When the wearer lifts the leg, a below-knee prosthesis has to hang from the knee without a strap. This part does the holding.

Datum: the knee's joint line, z = 0, on the socket's axis.
- It sits on the inside of the socket's inner wing, a springy 4 mm wall of frost-tough polypropylene copolymer that follows the wearer's shape. Near z = 50 its inner face lies about 51 mm from the axis; the outer wing's lies about 50 mm away.
- The knee in its socks is 97 mm wide at z = 30 and narrower above.
- In swing the limb pulls down with 47 N.
- The wearer pushes the knee past it, with at most 200 N, and nothing may cut the skin.
- The socket is formed first, over a smooth plaster cast.
- Sweat, washing, −30 to +35 °C.
- Each piece is for one wearer; 200 a year.

The piece hooks over the inner condyle, and the outer wing keeps the knee against it. It is solid polypropylene of the wall's frost-tough grade, so it can be welded on all round. Each wearer needs another shape, so it is milled from plate with no tool to pay for.

The crest lies 50 mm above the joint line and 37 mm from the axis. That leaves 87 mm clear, 10 mm less than the knee's width, so the wings must spring apart to let it through. A 7 mm radius on the crest lets the knee slide over it.

Below the crest the holding flank slopes down to the wall at 48° and rests on the condyle. Above it the other flank rises to the wall at 22°.

The flanks are swept about an upright axis outside the wing, so the wedge thins toward both ends and runs out into the wall there. That makes it 53 mm long. Its back copies the wing's inner face.

The ends run out to spare the skin: cut square at a length of 47 mm, they would stand almost 3 mm proud of the wall at the crest, with sharp edges. The weld all round the wedge is dressed smooth before the socket is worn.

CAD program (CadQuery, mm):

```python
"""Condyle wedge. The limb hangs by it in swing: it hooks over the inner condyle, and the outer wing keeps the knee against it.
On the way in, the stump's own taper rides on its rounded crest and spreads the wings.
The heights set below count from the floor, with the shank upright. In the finished solid z = 0 is the socket's lower end, 113 under the knee's joint line; x points forward and y to the outer side."""

import math
import cadquery as cq

PLATE_TOP = 65
COUPLING = PLATE_TOP + 120
BRIM = COUPLING + 250
CUP_RIM = 297
SOCKET_END, SOCKET_CORNER, SOCKET_R, TAPER = 252, 16, 33.5, 1 / 15  # the socket's tapered lower end
SOCKET_WALL = 4
BAR_Z = 365  # the bar under the kneecap's tendon, level with the knee's joint line; the condyles are widest 30 above it
DENTS = [  # pared off the stump's model: degrees from the front, height, half width in degrees, half height, depth; shin crest and fibular head lie free between them
    (0, BAR_Z, 52, 26, 3.5),  # the bar
    (-55, 340, 50, 36, 2),  # under the inner flare of the shin bone
    (70, 336, 44, 32, 2),  # on the muscle beside it
]
CONDYLE_X, CONDYLE_Z, CONDYLE_CREST, CONDYLE_ROUND, CONDYLE_SWEEP = 10, BAR_Z + 53, 32, 7, 65  # the wedge in the hollow above the inner condyle
CONDYLE_DEPTH, CONDYLE_RAMP, CONDYLE_CATCH = 20, 8, 22  # its flanks: depth, rise above and fall below the crest
CONE_Z = SOCKET_END + SOCKET_CORNER


def cone_r(z):
    """Radius of the socket's tapered end as formed."""
    return SOCKET_R + TAPER * (z - CONE_Z)


SOCKET_ROWS = [  # height, then the radius at every 45 degrees from the front round the outer side
    *[(z, *[cone_r(z)] * 8) for z in (CONE_Z, CUP_RIM, CUP_RIM + 6)],
    (318, 39, 39, 39, 39, 40, 41, 40, 39),
    (345, 44, 44, 46, 44, 44, 44, 46, 44),
    (358, 48, 47, 48, 51, 52, 53, 49, 46),
    (382, 49, 49, 52, 55, 56, 58, 53, 49),
    (396, 55, 51, 53, 56, 57, 59, 54, 51),
    (460, 59, 55, 57, 60, 61, 61, 58, 55),
]


def through(table, at):
    """The row at `at`, on smooth curves through a table's rows that never overshoot them."""
    rates = [[(v - u) / (b[0] - a[0]) for u, v in zip(a, b)] for a, b in zip(table, table[1:])]
    slopes = [rates[0], *([2 * p * q / (p + q) if p * q > 0 else 0 for p, q in zip(a, b)] for a, b in zip(rates, rates[1:])), rates[-1]]
    k = min(max(sum(row[0] <= at for row in table) - 1, 0), len(rates) - 1)
    h = table[k + 1][0] - table[k][0]
    t = (at - table[k][0]) / h
    return [(1 + 2 * t) * (1 - t) ** 2 * a + t * (1 - t) ** 2 * h * p + t * t * (3 - 2 * t) * b + t * t * (t - 1) * h * q
            for a, b, p, q in zip(table[k], table[k + 1], slopes[k], slopes[k + 1])][1:]


def dent(angle, z, middle, height, wide, high, deep):
    """How deep one of the dents is at a place; it runs out smoothly all round."""
    return deep * max(1 - (((angle - middle + 180) % 360 - 180) / wide) ** 2 - ((z - height) / high) ** 2, 0) ** 4


def polar(r, angle, z):
    """The point at a radius, an angle in degrees from the front and a height."""
    a = math.radians(angle)
    return cq.Vector(r * math.cos(a), r * math.sin(a), z)


def stump_point(angle, z):
    """A point of the socket's outer face, measured from its end."""
    a = math.radians(angle)
    share = lambda t: math.sin(4 * t) / math.tan(t / 2) / 8 if abs(math.sin(t / 2)) > 1e-9 else 1
    r = sum(radius * share(a - k * math.pi / 4) for k, radius in enumerate(through(SOCKET_ROWS, z))) - sum(dent(angle, z, *sizes) for sizes in DENTS)
    return polar(r, angle, z - SOCKET_END)


def stump_normal(angle, z):
    return (stump_point(angle + 1, z) - stump_point(angle - 1, z)).cross(stump_point(angle, z + 1) - stump_point(angle, z - 1)).normalized()


def loop(points):
    """A smooth closed wire through points, in two halves."""
    n = len(points)
    way = lambda i: ((points[(i + 1) % n] - points[i - 1]) * 8 - (points[(i + 2) % n] - points[i - 2])) * (1 / 12)
    return cq.Wire.assembleEdges([
        cq.Edge.makeSpline((points + points[:1])[a:a + n // 2 + 1], tangents=[way(a), way((a + n // 2) % n)], parameters=list(range(n // 2 + 1)), scale=False)
        for a in (0, n // 2)])


def stump(depth, top):
    """The stump's form, `depth` inside the socket's outer face, from its rounded end up to the height `top`."""
    angles, radius = range(0, 360, 15), SOCKET_CORNER - depth
    heights = [CONE_Z + (top - CONE_Z) * k / 36 for k in range(37)]
    rings = [[stump_point(a, z) - stump_normal(a, z) * depth for a in angles] for z in heights]
    rings[-1] = [cq.Vector(p.x, p.y, top - SOCKET_END) for p in rings[-1]]
    rounds = [[polar(SOCKET_R - SOCKET_CORNER + radius * math.sin(t), a, SOCKET_CORNER - radius * math.cos(t)) for a in angles]
              for t in map(math.radians, range(0, 90, 18))]
    return cq.Solid.makeLoft([loop(ring) for ring in rounds + rings])


def condyle_lens():
    """The wedge's flanks, swept about an upright axis outside the inner wing, so that they run out into it all round."""
    side = (
        cq.Sketch()
        .polygon([(0, 0), (-CONDYLE_DEPTH, CONDYLE_RAMP), (-CONDYLE_SWEEP, CONDYLE_RAMP), (-CONDYLE_SWEEP, -CONDYLE_CATCH), (-CONDYLE_DEPTH, -CONDYLE_CATCH), (0, 0)])
        .vertices(">X")
        .fillet(CONDYLE_ROUND)
    )
    return (
        cq.Workplane("YZ", origin=(CONDYLE_X, -CONDYLE_CREST, CONDYLE_Z - SOCKET_END))
        .placeSketch(side)
        .revolve(360, (-CONDYLE_SWEEP, 0), (-CONDYLE_SWEEP, 1))
    )


# a piece of its own, since the socket has to draw off its model
wedge = condyle_lens().intersect(cq.Workplane(obj=stump(SOCKET_WALL, BRIM + 8)))  # its ends run out into the wall too, and turn no edge to the skin

result = wedge
```
